Covers the electric brake on the end of a portable winch, against dust and knocks.

Datum: the flat end cover and the brake's axis; angles are in the cover's own system.
- The brake is 56 mm across. With its screw heads it stands 38 mm off the cover.
- Its two wires come through the cover in a rubber bush, at 33 mm radius and 75 degrees. The bush is 7.5 mm across and flush on the brake's side; its 11 mm rim is behind the cover. They rise there to terminals 12 mm above the cover.
- The cover has M4 threads at 42 mm radius, at 15, 135 and 255 degrees.
- The winch may be set down on this end: 180 N.
- Room: 60 mm from the cover.
- Quantity: 300 a year, from a sand foundry.

A plain round cap wide enough for the wire bush would need a room 73.5 mm across. Its 4 mm wall would then reach out to 40.75 mm radius, and the 8 mm screw heads at 42 mm radius reach in to 38 mm. So the cap follows the brake, and a small hump covers the wires.

The main body is 74 mm outside and 66 mm inside, 5 mm clear of the brake at its foot. It stands 50 mm high, which leaves 8 mm beyond the screw heads. The hump is 19 mm across with an 11 mm room, is centred on the wire hole, and stops at 36 mm.

It is sand cast in aluminium A356. Walls are 4 mm throughout, with 8 mm outside and 4 mm inside radii at the ends, so that the metal fills and cools evenly. All sides have 1 degree of draft. A 94 mm flange, 5 mm thick, carries three 4.5 mm holes, each spot-faced 1 mm deep to give the screw heads a flat seat.

The model, in CadQuery:

```python
"""Brake cap. Z is the brake's axis; the end cover's face lies at z = -110, and the cap stands from it toward -Z."""

from math import cos, radians, sin
import cadquery as cq


def polar(r, angle, about=(0, 0)):
    return (about[0] + r * cos(radians(angle)), about[1] + r * sin(radians(angle)))


DRAFT = 1
CAP_END = -160
COVER_Z = -110
BRAKE_CAP_D, BRAKE_CAP_T, BRAKE_CAP_R, BRAKE_CAP_FLANGE, BRAKE_CAP_SCREWS = 74, 4, 8, 94, [polar(42, 15 + 120 * k) for k in range(3)]
HUMP_ANGLE, HUMP_D, HUMP_END = 75, 19, -146  # room for the brake's wires
WIRE_HOLE = polar(33, HUMP_ANGLE)


def drafted(d, start, end, at=(0, 0), radius=0):
    """A disc drawn down from z = start to z = end and narrowing with the draft; a radius rounds its far end."""
    body = cq.Workplane("XY", origin=(*at, start)).circle(d / 2).extrude(end - start, taper=DRAFT)
    if radius:
        body = body.faces("<Z").edges().fillet(radius)
    return body


def brake_cap_shape(start, wall=0):
    """The cap's outside, or with a wall its room."""
    shape = drafted(BRAKE_CAP_D - 2 * wall, start, CAP_END + wall, radius=BRAKE_CAP_R - wall)
    hump = drafted(HUMP_D - 2 * wall, start, HUMP_END + wall, at=WIRE_HOLE, radius=BRAKE_CAP_R - wall)
    return shape.union(hump)


def brake_cap_casting():
    return (
        brake_cap_shape(COVER_Z)
        .union(drafted(BRAKE_CAP_FLANGE, COVER_Z, COVER_Z - BRAKE_CAP_T - 1))
        .cut(brake_cap_shape(COVER_Z, BRAKE_CAP_T))
    )


def bore(z, points, d, depth):
    """Round tools at the points, from z along Z by the signed depth."""
    return cq.Workplane("XY", origin=(0, 0, z)).pushPoints(points).circle(d / 2).extrude(depth)


cap = (
    brake_cap_casting()
    .cut(bore(COVER_Z - BRAKE_CAP_T - 1, BRAKE_CAP_SCREWS, 8.5, 1))
    .cut(bore(COVER_Z, BRAKE_CAP_SCREWS, 4.5, -BRAKE_CAP_T))
)

result = cap
```
